Datum: where the forearm's axis (x, forward) crosses the bend axis (y).
- Carries the bend reducer at the end of a robot's forearm, and houses its bevel gears in grease.
- Forearm: flat at x −129. M5 at (y, z) = (19, ±22), (−17.5, ±22), (−84, ±24); 5 mm dowels at (−52.5, ±24); the end of an 8 mm pin at (−35, 0).
- Shafts from the forearm: a 16 × 5 mm bearing at y 0; at y −70 two bearings of 26 mm, within 60 mm of the flat.
- Bevel gears, 41 mm across, meet at y −70.
- Reducer: face at y −42, 90 mm spigot, eight M4 on 102.
- Cap: face at y −98, 140 mm spigot, twelve M4 on 154.
- Wrist: 112 mm thick and 130 mm long from the bend axis, swings ±135° on the reducer, in front of the forearm's end. At zero its 5 mm notch stands at x 66, from z 31 out over its rim at z 40, beside the drum.
- 96 N m at peak. Every gram counts against payload. Coolant outside.
- 400 a year.

The head is a drum on a neck, hollow and light, so I cast it in A356. A sand core forms the room, which suits 400 a year.

The drum is 174 mm across. Its rim takes the cap's screws and an O-ring groove. Inside, a 136 mm room holds the bevel gears. The wall under the reducer is 15 mm thick. Its M4 holes, about 12 mm deep with the drill point, end blind, so grease cannot creep out along the screws.

Four forearm screws sit on an open 12 mm flange. The two at y −84 lie behind the drum, so their heads seat inside it, and a driver reaches them through two M12 holes in the far wall that are then plugged.

The flat is machined first and is the datum for both bores. It has no groove, so sealant closes the joint to the forearm against grease and coolant. Dowel and pin holes are 5.06 and 8.06 mm, so that the head slides on. Each hole, here and in the forearm, may lie 0.01 mm off its place, so a pin can need 0.04 mm of play. An m6 dowel of up to 5.012 mm is left 0.048 mm, and the pin, up to 8.015 mm, 0.045 mm. Holes of 5.02 and 8.04 mm would leave them only 0.008 and 0.025 mm. The forearm's holes are 5 and 8 mm, as the pins are pressed into them.

The part in build123d (millimetres):

```python
"""Wrist head."""

import math
from collections import namedtuple
from functools import cache
from build123d import *

Cut = namedtuple("Cut", "kind side top depth d points")
Reducer = namedtuple("Reducer", "od flange pcd count screw body back face hub taps bore ratio")
Gear = namedtuple("Gear", "module teeth width")
Ring = namedtuple("Ring", "bore od width")


def polar(radius, angle, centre=(0, 0)):
    return (centre[0] + radius * math.cos(math.radians(angle)), centre[1] + radius * math.sin(math.radians(angle)))


def circle_of(pcd, count, first=0, centre=(0, 0)):
    return tuple(polar(pcd / 2, first + 360 * k / count, centre) for k in range(count))


def oblong(u0, u1, v0, v1, radius=0):
    return [(u0, v0, radius), (u1, v0, radius), (u1, v1, radius), (u0, v1, radius)]


def bends(corners):
    """For each corner: its point, its radius, and the ways to the corner before and the corner after."""
    points = [Vector(*c[:2]) for c in corners]
    for k, p in enumerate(points):
        yield p, (*corners[k], 0)[2], (points[k - 1] - p).normalized(), (points[(k + 1) % len(points)] - p).normalized()


def inset(corners, wall):
    """An anticlockwise outline, moved inward all round."""
    moved = []
    for p, radius, back, on in bends(corners):
        sine = on.cross(back).Z
        q = p + (back + on) * (wall / sine)
        moved.append((q.X, q.Y, radius and max(radius - math.copysign(1, sine) * wall, 3)))
    return moved


def sign(side):
    return 1 if side[0] == "+" else -1


def faced(side, at, corners, kind="face"):
    """Casting stock milled off an outline, down to a level; a "shelf" has walls beside it."""
    return Cut(kind, side, at + sign(side) * FACE_RISE, FACE_RISE, 0, corners)


def spot_faced(side, at, d, points=((0, 0),), kind="pocket"):
    """Round faces milled down to a level; on a "boss" the cutter may run over the rim."""
    return Cut(kind, side, at + sign(side) * FACE_RISE, FACE_RISE, d, points)


def bored(side, top, bottom, d, at=(0, 0), kind="seat"):
    """A "seat" is an H7 bore with a lead-in; a "pocket" only gives room."""
    return Cut(kind, side, top, abs(top - bottom), d, (at,))


def grooved(side, top, width, d, at=(0, 0)):
    return Cut("groove", side, top, width, d, (at,))


def tapped(side, top, size, points, depth=None):
    return Cut("tap", side, top, depth or 2 * size, size, points)


def cleared(side, top, depth, size, points):
    return Cut("drill", side, top, depth, CLEARANCE[size], points)


def zero_notch(side, at, inner, outer):
    """A notch in a face, out over its rim. The notches of two links line up under a gauge blade when their axis stands at zero."""
    return Cut("slot", side, at + sign(side), NOTCH_DEPTH + 1, NOTCH_W, [inner, outer])


PITCH = {3: 0.5, 4: 0.7, 5: 0.8, 6: 1, 8: 1.25, 10: 1.5, 12: 1.75, 16: 1.5}  # M16 is a fine thread
CLEARANCE = {3: 3.4, 4: 4.5, 5: 5.5, 6: 6.6, 8: 9, 10: 11, 12: 13.5, 16: 22}
DRAFT = 1
FACE_RISE = 8
LEAD_IN = 0.5
EDGE_BREAK, EDGE_ASIDE = 0.5, 1  # the chamfer on a cut edge that a hand meets, and how far the cutter's point runs beside that edge
SLIP_HOLE = {5: 5.06, 8: 8.06}  # by the pin's size: room for an m6 pin, and 0.04 for the places of both pieces' holes
NOTCH_W, NOTCH_DEPTH = 5, 3
FOREARM_L = 775
WRIST_BOLTS = tuple(polar(28.5, 68 + 32 * k) for k in range(8))
J5 = Reducer(115, 8, 102, 8, 4, 90, 6, 20, 76, ((5, WRIST_BOLTS),), 30, 80)
O_GROOVE_W = 2.7
O_GROOVE_DEPTH = 1.6
B688 = Ring(8, 16, 5)
B6803 = Ring(17, 26, 5)
SNAP_RING = Ring(23.3, 26.8, 1)
RING_PLAY = 0.1
FOREARM_END = 646
FOREARM_ROWS = [(270, -40, 40, 42, 22), (320, -40, 40, 42, 21), (370, -40, 39, 42, 20), (420, -40, 38, 42, 19), (470, -40, 36, 41, 18), (515, -43, 34, 40, 17),
                (555, -60, 33, 37, 14), (590, -88, 32, 34, 10), (620, -98, 31, 33, 8), (650, -98, 31, 32, 7)]
TRANSFER = Gear(1.25, 28, 10)
IDLER_Y = -TRANSFER.module * TRANSFER.teeth
DRIVE_Y = 2 * IDLER_Y
HEAD_FRONT_BOLTS, HEAD_REAR_BOLTS = [(y, z) for y in (19, -17.5) for z in (-22, 22)], [(-84, -24), (-84, 24)]
HEAD_DOWELS = [(-52.5, -24), (-52.5, 24)]
STUB_BEARING_X = (FOREARM_END + 3, FOREARM_END + 55)
HEAD_D, HEAD_IN, HEAD_OUT, HEAD_ROOM = 174, -42, -98, 136
HEAD_REAR, HEAD_FLANGE_T = FOREARM_END - FOREARM_L, 12
HEAD_FLOOR = HEAD_IN - 15  # the reducer's bolt holes end blind in this wall, and keep the grease in
CAP_SCREWS = circle_of(154, 12)
CAP_PILOT = 140
ACCESS_X = 81
J5_ZERO = (66, 33)
HEAD_CUTS = {
    "joint face": faced("-X", HEAD_REAR, oblong(-104, 35, -36, 36)),
    "stub bearings": bored("-X", HEAD_REAR, HEAD_REAR + 60, B6803.od, (DRIVE_Y, 0)),
    "snap ring groove": grooved("-X", STUB_BEARING_X[0] - FOREARM_L - SNAP_RING.width - RING_PLAY, SNAP_RING.width + RING_PLAY, SNAP_RING.od, (DRIVE_Y, 0)),
    "stub way": Cut("drill", "-X", HEAD_REAR + 60, 20, 22, [(DRIVE_Y, 0)]),
    "shaft bearing": bored("-X", HEAD_REAR, HEAD_REAR + B688.width, B688.od),
    "bearing relief": bored("-X", HEAD_REAR + B688.width, HEAD_REAR + 7, 13, kind="pocket"),
    "idler pin": Cut("ream", "-X", HEAD_REAR, 4.5, SLIP_HOLE[8], [(IDLER_Y, 0)]),
    "flange screws": cleared("-X", HEAD_REAR, HEAD_FLANGE_T + 2, 5, HEAD_FRONT_BOLTS),
    "neck screws": Cut("drill", "-X", HEAD_REAR, 67, 6, HEAD_REAR_BOLTS),
    "dowels": Cut("ream", "-X", HEAD_REAR, 8, SLIP_HOLE[5], HEAD_DOWELS),
    "reducer face": spot_faced("+Y", HEAD_IN, 124),
    "reducer pilot": bored("+Y", HEAD_IN, HEAD_FLOOR, J5.body),
    "reducer bolts": tapped("+Y", HEAD_IN, 4, circle_of(J5.pcd, J5.count), 9),
    "bend zero notch": zero_notch("+Y", HEAD_IN - 0.5, J5_ZERO, (J5_ZERO[0], 58)),
    "cap face": spot_faced("-Y", HEAD_OUT, HEAD_D + 4, kind="boss"),
    "cap pilot": bored("-Y", HEAD_OUT, HEAD_OUT + 6.5, CAP_PILOT),
    "O-ring groove": grooved("-Y", HEAD_OUT + 1.8, O_GROOVE_W, CAP_PILOT + 2 * O_GROOVE_DEPTH),
    "cap screws": tapped("-Y", HEAD_OUT, 4, CAP_SCREWS, 9),
    "access plug seats": spot_faced("+X", ACCESS_X, 14, HEAD_REAR_BOLTS),
    "access plugs": tapped("+X", ACCESS_X, 12, HEAD_REAR_BOLTS, 22),
}


def level(axis, at):
    return {"X": Plane.YZ.offset(at), "Y": Plane.XZ.offset(-at), "Z": Plane.XY.offset(at)}[axis]


def spot(axis, at, point):
    return level(axis, at).from_local_coords(tuple(point[:2]))


def toward(side):
    return Vector(*(sign(side) * (side[1] == axis) for axis in "XYZ"))


def facing(side, at, point=(0, 0), turn=0):
    """A place on a level whose z points to that side."""
    return Location(Plane(spot(side[1], at, point), level(side[1], 0).x_dir, toward(side))) * Rot(0, 0, turn)


def arcs(corners):
    """Start, middle and end of each corner's round."""
    for p, radius, back, on in bends(corners):
        half = math.radians(back.get_angle(on)) / 2
        leg = radius / math.tan(half)
        yield p + back * leg, p + (back + on).normalized() * (radius / math.sin(half) - radius), p + on * leg


def outline(plane, shape, at=(0, 0)):
    """The sketch of a list of corners, or of a diameter."""
    with BuildSketch(plane) as sketch:
        if isinstance(shape, list):
            rounds = list(arcs(shape))
            with BuildLine():
                for k, (start, middle, end) in enumerate(rounds):
                    Line(rounds[k - 1][2], start)
                    if (end - start).length > 0:
                        ThreePointArc(start, middle, end)
            make_face()
        else:
            with Locations(tuple(at[:2])):
                Circle(shape / 2)
    return sketch.sketch


def prism(axis, start, end, shape, at=(0, 0)):
    with BuildPart() as part:
        extrude(outline(level(axis, start), shape, at), end - start, dir=toward("+" + axis))
    return part.part


def drafted(axis, start, end, shape, at=(0, 0), edge=0, angle=DRAFT):
    """A prism that narrows from the parting at start, with a round edge at its end."""
    pull = toward("+" + axis) * math.copysign(1, end - start)
    with BuildPart() as part:
        extrude(outline(level(axis, start), shape, at), abs(end - start), dir=pull)
        walls = [f for f in part.faces() if abs(f.normal_at().dot(pull)) < 0.5]
        draft(walls, Plane(level(axis, start).origin, z_dir=pull), angle)
        if edge:
            fillet(part.faces().sort_by(Axis((0, 0, 0), pull))[-1].edges(), edge)
    return part.part


def parted(axis, low, high, shape, at=(0, 0), edge=0, parting=0):
    """A prism with draft to both sides of the parting."""
    with BuildPart() as part:
        add(drafted(axis, parting, low, shape, at, edge))
        add(drafted(axis, parting, high, shape, at, edge))
    return part.part


def spun(axis, corners, at=(0, 0)):
    """An outline of (radius, level) revolved about an axis."""
    place = Plane(facing("+" + axis, 0, at))
    with BuildPart() as part:
        revolve(outline(Plane(place.origin, place.x_dir, -place.y_dir), corners), Axis(place.origin, place.z_dir))
    return part.part


def cutters(cut):
    """The solids that a cut takes away."""
    axis, out = cut.side[1], sign(cut.side)
    top, floor, r = cut.top, cut.top - out * cut.depth, cut.d / 2
    if cut.kind in ("face", "shelf"):
        return [prism(axis, top, floor, cut.points)]
    if cut.kind == "slot":
        a, b = (Vector(*p) for p in cut.points)
        with BuildPart() as slot:
            with BuildSketch(level(axis, top)):
                SlotCenterPoint((a + b) / 2, b, cut.d)
            extrude(amount=cut.depth, dir=-toward(cut.side))
        return [slot.part]
    if cut.kind == "rim" and cut.d:
        return [spun(axis, [(r - EDGE_BREAK, top), (r + EDGE_ASIDE, floor), (r + EDGE_ASIDE + cut.depth, top)], cut.points[0])]
    if cut.kind == "rim":
        with BuildPart() as rim:
            add(prism(axis, top, floor, inset(cut.points, -2 * EDGE_ASIDE)))
            add(drafted(axis, floor, top, inset(cut.points, -EDGE_ASIDE), angle=45), mode=Mode.SUBTRACT)
        return [rim.part]
    if cut.kind == "mouth":
        return [drafted(axis, top, floor, inset(cut.points, -EDGE_BREAK), angle=45)]
    if cut.kind == "edge":
        a, b = (spot(axis, top, p) for p in cut.points)
        with BuildPart() as vee:
            with BuildSketch(Plane(a, toward(cut.side), b - a)):
                RegularPolygon(cut.depth, 4)
            extrude(amount=(b - a).length)
        return [vee.part]
    if cut.kind in ("back", "spigot"):  # the far side of a flange, or the outside of a neck, in to d
        return [spun(axis, oblong(r, r + 18, top, floor), cut.points[0])]
    wall = [(r, top), (r, floor)]
    if cut.kind == "seat":
        wall = [(r + LEAD_IN, top), (r, top - out * LEAD_IN), (r, floor)]
    elif cut.kind == "tap":
        wall += [(tap_drill(cut.d) / 2, floor), (tap_drill(cut.d) / 2, floor - out * 4 * PITCH[cut.d])]
    elif cut.kind == "ream":
        wall += [(r - 0.1, floor), (r - 0.1, floor - out)]
    tool = spun(axis, [(0, top), *wall, (0, wall[-1][1])])
    return [Pos(spot(axis, 0, p)) * tool for p in cut.points]


def machine(cuts):
    add([tool for cut in cuts.values() for tool in cutters(cut)], mode=Mode.SUBTRACT)


def machine_at(places, *cuts):
    """Cuts that slant: each is given from its own place."""
    add([place * tool for place in places for cut in cuts for tool in cutters(cut)], mode=Mode.SUBTRACT)


def tap_drill(size):
    return round(size - PITCH[size] + 0.01, 1)


def beam_section(near, far, half, bevel):
    """A bevelled section with draft from the level z = 0."""
    lean = 0.5
    upper = [(far - lean, half - bevel, 7), (far - bevel, half, 7), (near + bevel, half, 7), (near + lean, half - bevel, 7)]
    return [(far, 0), *upper, (near, 0), *((y, -z, r) for y, z, r in upper[::-1])]


@cache
def wrist_head_skin():
    front = HEAD_REAR + HEAD_FLANGE_T
    _, near, far, half, bevel = FOREARM_ROWS[-1]
    with BuildPart() as skin:
        add(prism("X", HEAD_REAR - 5, -60, beam_section(near, far, half, bevel)))
        add(parted("Z", -40, 40, [(HEAD_REAR - 3, -110), (-62, -110), (-62, HEAD_IN - 3), (front + 1, HEAD_IN - 3, 8), (front + 1, 40), (HEAD_REAR - 3, 40)]), mode=Mode.INTERSECT)
        for d, face, edge in ((HEAD_D, HEAD_IN - 0.5, 8), (120, HEAD_IN + 3.5, 0)):  # drum, and the reducer's pad
            with BuildPart():
                add(spun("Y", [(0, HEAD_OUT - 6), (d / 2, HEAD_OUT - 6), (d / 2, face + 0.2, edge), (0, face + 0.2)]))
                add(parted("Z", -100, 100, oblong(-100, 100, HEAD_OUT - 4, face)), mode=Mode.INTERSECT)
    return skin.part


@cache
def wrist_head_rooms():
    with BuildPart() as room:
        add(spun("Y", [(0, HEAD_OUT - 30), (HEAD_ROOM / 2, HEAD_OUT - 30), (HEAD_ROOM / 2, HEAD_FLOOR, 4), (42.5, HEAD_FLOOR), (42.5, HEAD_IN + 30), (0, HEAD_IN + 30)]))
        add(prism("X", -80, -52, 34, (DRIVE_Y, 0)), mode=Mode.SUBTRACT)
        add(prism("X", -80, -62, oblong(HEAD_OUT + 5, HEAD_IN, -30, 30)), mode=Mode.SUBTRACT)  # seat of the neck screws
    return [room.part, prism("Z", -50, 50, oblong(HEAD_REAR + HEAD_FLANGE_T, -92, -28, 45, 2))]


skin = wrist_head_skin()
rooms = wrist_head_rooms()
cuts = HEAD_CUTS
slanted = ()

with BuildPart() as part:
    add(skin)
    for room in rooms:
        add(room, mode=Mode.SUBTRACT)
    machine(cuts)
    for holes in slanted:
        machine_at(*holes)

result = part.part
```
